This housing carries the tilting camera on a sewer robot's arm. Origin in the middle of the camera drum's axis; x forward, y left, z up, mm.
- Drum: radius 16.5, y = ±25, on 8 mm stubs; it looks up, ahead and down. A 2 mm stop pin on the left, 7.5 below the axis, takes 67 N.
- Right side: three gears, 20 across, from y = -32.5 to -37.5, at (0, 0), (-17.7, -3.4), (-35.3, -6.9). The middle one turns on a 9 mm pin. A motor 13 x 40 drives the last.
- Leads leave the drum on the left.
- Covers at y = ±38 on 0.5 gaskets; M2 at (-45, 2.5), (-17.5, 10.5), (4, 14.5), (15, 0), (5.5, -14), (-13, -18), (-44, -18).
- Arm top at z = -20.5: M3 at (-25, ±19.5), 9 mm plug at (-27, 10).
- Wiper strip behind the drum; M8 filling valve at the back, y = 20, z = -9.
- Under 3 m of water. 40 yearly.

The drum needs two bearings exactly in line, so I mill the housing from one block of 6061 and ream both 8 mm seats in one pass. Anodising protects it.

Two ears hold the drum. Everything between them ahead of x = -18 is cut away, so the camera sees up, ahead and down past the housing. That cut leaves 0.3 beside the drum and 1.5 behind it, and its rear wall carries the wiper. Each ear is 17.5 in radius, 1 more than the drum, so the ears take a knock first.

The gears lie in a room 5.5 deep, which ends at y = -32, with 0.5 round their tips. The left side has the same room for the leads, so one gasket pattern serves both sides. At the ear, 7 of land remains round the room for the gasket.

The motor's bore runs right through from room to room. It also lets the leads across, and a set screw from below holds the motor. This screw's hole and the stop pin's both lead from the water into the dry rooms, so screw and pin go in with sealing compound. The plug comes up from the base inside an O-ring seat, so the pod connects as it is set down.

CAD program (CadQuery, mm):

```python
"""Pod housing. The drum's axis lies at x = 368, z = 56.5 here, not on the origin; x forward, y left, z up."""

import math
import cadquery as cq

FAR = 100  # a height above the housing's top
GASKET = 0.5
SMALL_CORD, SMALL_DEPTH = 1.5, 1.2
VALVE_D = 8
ARM_TOP = 36
SWIVEL_X = 460
TIP_R = 41
TIP_X = SWIVEL_X + TIP_R
LID_T = 4
LEAD_WAY_X = 341
LEAD_WAY_D = 9
DRUM_X = 368
DRUM_Z = 56.5
DRUM_Y = 25
POD_X = 314
POD_Y = 38
POD_EAR_R = 17.5
POD_SLOT_X = 350
POD_ROOM_Y = 32
POD_BEVEL_Z = 67.5
TILT_MODULE = 1
TILT_TEETH = 18
TILT_SLOPE = 11
IDLER_D = 9
STUB_D = 8
TILT_STOP_R = 7.5
TILT_STOP_D = 2
TILT_MOTOR_D = 13
POD_CABLE_Y = 10
PITCH = {2: 0.4}
CLEARANCE = {3: 3.4}
COUNTERBORE = {3: 6.2}
UP, DOWN, FORE, AFT, LEFT, RIGHT = (0, 0, 1), (0, 0, -1), (1, 0, 0), (-1, 0, 0), (0, 1, 0), (0, -1, 0)
SIDES = (-1, 1)


def facing(way, x=0, y=0, z=0):
    """A workplane whose z axis points that way."""
    return cq.Workplane(cq.Plane((x, y, z), UP if way[0] else FORE, way))


def polar(r, angle):
    return r * math.cos(math.radians(angle)), r * math.sin(math.radians(angle))


TILT_TRAIN = [(DRUM_X - polar(k * TILT_MODULE * TILT_TEETH, TILT_SLOPE)[0], DRUM_Z - polar(k * TILT_MODULE * TILT_TEETH, TILT_SLOPE)[1]) for k in range(3)]
POD_COVER_HOLES = [(323, 59), (350.5, 67), (372, 71), (383, 56.5), (373.5, 42.5), (355, 38.5), (324, 38.5)]

(_, (idler_x, idler_z), (motor_x, motor_z)) = TILT_TRAIN
lower, upper = polar(POD_EAR_R, -60), polar(POD_EAR_R, 106)

housing = (
    cq.Workplane("XZ", origin=(0, POD_Y - GASKET, 0))
    .moveTo(DRUM_X + lower[0], DRUM_Z + lower[1])
    .threePointArc((DRUM_X + POD_EAR_R, DRUM_Z), (DRUM_X + upper[0], DRUM_Z + upper[1]))
    .lineTo(POD_X, 59)
    .lineTo(POD_X, ARM_TOP)
    .lineTo(DRUM_X, ARM_TOP)
    .close()
    .extrude(2 * (POD_Y - GASKET))
    .edges("|Y and <X")
    .fillet(3.5)
)

# Slot of the drum
housing = housing.cut(
    cq.Workplane("XZ")
    .polyline([(POD_SLOT_X, 0), (TIP_X, 0), (TIP_X, FAR), (POD_SLOT_X - FAR + POD_BEVEL_Z, FAR), (POD_SLOT_X, POD_BEVEL_Z)])
    .close()
    .extrude(DRUM_Y + 0.3, both=True)
)

# Room of the tilt gears on the right side and of the leads on the left side
for side in SIDES:
    for x, z in TILT_TRAIN:
        housing = housing.cut(
            cq.Workplane("XZ", origin=(x, side * POD_ROOM_Y, z))
            .circle(TILT_MODULE * (TILT_TEETH + 2) / 2 + 0.5)
            .extrude(-side * (POD_Y - POD_ROOM_Y))
        )

# Bores of the drum's stubs, the idler, the tilt motor and the tilt stop
for way, y in ((RIGHT, -POD_ROOM_Y), (LEFT, POD_ROOM_Y)):
    housing = housing.copyWorkplane(facing(way, DRUM_X, y, DRUM_Z)).cskHole(STUB_D, STUB_D + 2 * 0.3, 90, POD_ROOM_Y - DRUM_Y)
housing = (
    housing
    .copyWorkplane(facing(RIGHT, idler_x, -POD_ROOM_Y, idler_z))
    .cskHole(IDLER_D, IDLER_D + 2 * 0.3, 90, 5.5)
    .copyWorkplane(facing(RIGHT, motor_x, -POD_ROOM_Y, motor_z))
    .hole(TILT_MOTOR_D + 0.1)
    .copyWorkplane(facing(LEFT, DRUM_X, POD_ROOM_Y, DRUM_Z - TILT_STOP_R))
    .hole(TILT_STOP_D, POD_ROOM_Y - DRUM_Y)
)

# Lead way with its O-ring seat, the motor's grub screw, the valve and the pod screws
housing = (
    housing
    .copyWorkplane(facing(DOWN, LEAD_WAY_X, POD_CABLE_Y, ARM_TOP))
    .cboreHole(LEAD_WAY_D, LEAD_WAY_D + 2 * SMALL_CORD + 0.4, SMALL_DEPTH, 16)
    .copyWorkplane(facing(DOWN, motor_x, -24, ARM_TOP))
    .hole(3, motor_z - TILT_MOTOR_D / 2 + 1 - ARM_TOP)
    .copyWorkplane(facing(AFT, POD_X + 3 - 4, 20, 47.5))
    .cboreHole(VALVE_D, 17.5, 4, 4 + motor_x - POD_X - 6)
    .copyWorkplane(facing(UP, 343, 0, ARM_TOP - LID_T + 28.5 + 8))
    .pushPoints([(0, side * 19.5) for side in SIDES])
    .cboreHole(CLEARANCE[3], COUNTERBORE[3], 8)
)

# Tapped holes for the cover screws, two pitches deeper than their tips
for side in SIDES:
    housing = housing.cut(
        cq.Workplane("XZ", origin=(0, side * POD_Y, 0))
        .pushPoints(POD_COVER_HOLES)
        .circle(2 / 2)
        .extrude(side * (6 - 1.5 + 2 * PITCH[2]))
    )

result = housing
```
